- Shows a robot's "mouth" as an evenly lit bar.
- Light comes from one three-colour lamp on a board inside the head. The board's front face is 14.5 mm forward of the head's pivot; the lamp needs 1.5 mm in front of it.
- The face's outer surface is about 33.5 mm forward. Its wall is 1.6 mm thick, with a slot of 9.7 x 3.3 mm and corners rounded by 1.5 mm. The slot's middle is 5.3 mm below the pivot.
- The lamp sits 0.7 mm above the slot's middle.
- Fitted from the front, flush, with no sharp edge. No load but a child's finger.

The lamp lies almost 19 mm behind the face, so a bare slot would show one bright spot. A solid bar of diffusing PC carries the light forward and spreads it on the way.

The bar is 17.2 mm long and ends 1.6 mm in front of the board, which leaves the lamp its room. At the face it measures 9.6 x 3.2 mm and fills the slot but for a 0.04 mm bond line all round. Behind the face it tapers by 0.6° a side, which frees it from the mould and lets it slip in from the front. The lamp's centre, 0.7 mm off the middle, still lies behind the bar's 2.9 mm high rear end.

The front edge is rounded by 0.4 mm for fingers. Evenness of colour across the bar is to be tested.

The part in FreeCAD (millimetres):

```python
"""Mouth light guide."""

import math
import FreeCAD as App
import Part
from FreeCAD import Vector

DRAFT = 0.6


def tan(angle):
    return math.tan(math.radians(angle))


MOUTH_Z = -5.3
MOUTH_X, MOUTH_HEIGHT, MOUTH_RADIUS = 4.8, 1.6, 1.5  # half width, half height, corner radius
HEAD_BOARD_Y = -13.5


def outline(y, inset=0.0):
    """The closed wire of the mouth at y, with every side moved in by inset."""
    radius = MOUTH_RADIUS - inset
    corners = []
    for side, up, angle in ((1, 1, 0), (-1, 1, 90), (-1, -1, 180), (1, -1, 270)):
        centre = Vector(side * (MOUTH_X - MOUTH_RADIUS), y, MOUTH_Z + up * (MOUTH_HEIGHT - MOUTH_RADIUS))
        turns = [math.radians(angle + step) for step in (0, 45, 90)]
        corners.append([centre + Vector(radius * math.cos(a), 0, radius * math.sin(a)) for a in turns])
    edges = []
    for (start, middle, end), following in zip(corners, corners[1:] + corners[:1]):
        edges.append(Part.Arc(start, middle, end).toShape())
        edges.append(Part.LineSegment(end, following[0]).toShape())
    return Part.Wire(edges)


# The straight front, with its end rounded
front = Part.Face(outline(-31)).extrude(Vector(0, -2.3, 0))
front = front.makeFillet(0.4, [e for e in front.Edges if abs(e.CenterOfMass.y + 33.3) < 0.001])

# The drafted body, which narrows towards the head board
back_y = HEAD_BOARD_Y - 2.6
body = Part.makeLoft([outline(-31), outline(back_y, (back_y + 31) * tan(DRAFT))], True, True)

guide = front.fuse(body).removeSplitter()

result = guide
Part.show(result)
```
